This part closes each end of a floor cart's front beam and carries a wheel there. All positions are from the wheel's axis.

- Beam: square steel tube, 60 outside, 2 wall, its middle 5 below the axis. The bore is 56 nominal but can be 55.0. A weld seam stands up to 1 mm proud inside the middle of the front wall. 12 mm in from its end the tube has 5.5 holes: two in the rear wall, 15 above and below the tube's middle, and two in the lower wall, 10 ahead and behind.
- Wheel bracket: a 12 plate against the tube's end, with M5 threads 17 ahead and behind, 5 below the axis.
- Axle: an 11.98 spigot through bracket and plug, drawn up by a nut on the inner side. It has 35.5 mm of plain length, to end 0.5 short of the inner face.
- Panel connector: M10 x 0.75, 24 below the axis.

Worst load is 200 N up at the tyre, 49.5 outside the tube's end. There must be no play. We need 60 a year.

The plug has to fit the smallest tube and still sit without play in any other. I make it 54.8 square and set it 0.6 back and down from the tube's middle, so that four M5 screws pull it onto the rear and lower walls. These two walls then place the wheel. A shallow groove, 1.2 deep, clears the seam in front.

The length is 24: the 12 bracket and the plug make 36, and the axle's 35.5 ends just short, so its nut clamps the plates. The load tries to tip the plug about its inner edge, and pulls on the two lower screws with 200 N x 73.5 mm / 12 mm = 1.2 kN, which is little for two M5.

It is milled from 6061-T6, with the outline and the 12 mm axle hole in one set-up, so that the axle is true to the seating faces. The M5 threads are 10 deep, twice their diameter. Two 5.5 holes take the bracket's screws, and the connector has its own threaded hole.

The part in build123d (millimetres):

```python
"""Beam plug. The origin lies on the wheel's axis, midway along the plug; x points forward, y up and z along the axle."""

from build123d import *

TUBE = 60
WALL = 2  # of the beam's tube
BEAM_Z = 75
BEAM_SCREW_Z = 15
BEAM_SCREW_Y = 10  # two more from below
WHEEL_R = 80
PLUG, PLUG_L, PLUG_R, PLUG_TAP = 54.8, 24, 3, 10  # under the smallest bore of stock tube
PLUG_SHIFT = (TUBE - PLUG) / 2 - WALL  # its screws seat it on the rear and the lower wall
SEAM_RELIEF = (8, 1.2)  # radius, depth: the beam's seam lies at the front
PLUG_DROP = BEAM_Z - WHEEL_R
PLUG_SCREWS = [(-17, PLUG_DROP), (17, PLUG_DROP)]
LEAD_HOLE_R = 24
SOCKET_THREAD = 10
AXLE_D = 12
CORE = {4: 3.3, 5: 4.2, 6: 5, 12: 10.2}  # tap drills
Y = Vector(0, 1, 0)
Z = Vector(0, 0, 1)


def facing(at, axis):
    """A place whose z points along axis."""
    return Plane(origin=at, z_dir=axis).location


def tapped(thread, depth):
    """A blind tapped hole at the builder's locations, drilled 3 deeper than its thread."""
    Hole(thread / 2, depth)
    Hole(CORE[thread] / 2, depth + 3)


PLUG_MIDDLE = (-PLUG_SHIFT, PLUG_DROP - PLUG_SHIFT)
BEAM_SCREWS = [*[((-TUBE / 2, z), -Y) for z in (-BEAM_SCREW_Z, BEAM_SCREW_Z)], *[((y, -TUBE / 2), -Z) for y in (-BEAM_SCREW_Y, BEAM_SCREW_Y)]]
PLUG_TAPS = [(Vector(y, PLUG_DROP + z) - out * WALL, out) for (y, z), way in BEAM_SCREWS for out in [Vector(way.Y, way.Z)]]


def plug_outline():
    with BuildSketch() as outline:
        with Locations(PLUG_MIDDLE):
            RectangleRounded(PLUG, PLUG, PLUG_R)
            with Locations((PLUG / 2 + SEAM_RELIEF[0] - SEAM_RELIEF[1], 0)):
                Circle(SEAM_RELIEF[0], mode=Mode.SUBTRACT)
    return outline.sketch


with BuildPart() as plug:
    extrude(plug_outline(), PLUG_L / 2, both=True)
    chamfer(plug.edges().group_by(Axis.Z)[0] + plug.edges().group_by(Axis.Z)[-1], 0.5)
    Hole(AXLE_D / 2)
    with Locations(*PLUG_SCREWS):
        Hole(5.5 / 2)
    with Locations((0, -LEAD_HOLE_R)):
        Hole(SOCKET_THREAD / 2)
    with Locations(*[facing(at, out) for at, out in PLUG_TAPS]):
        tapped(5, PLUG_TAP)

result = plug.part
```
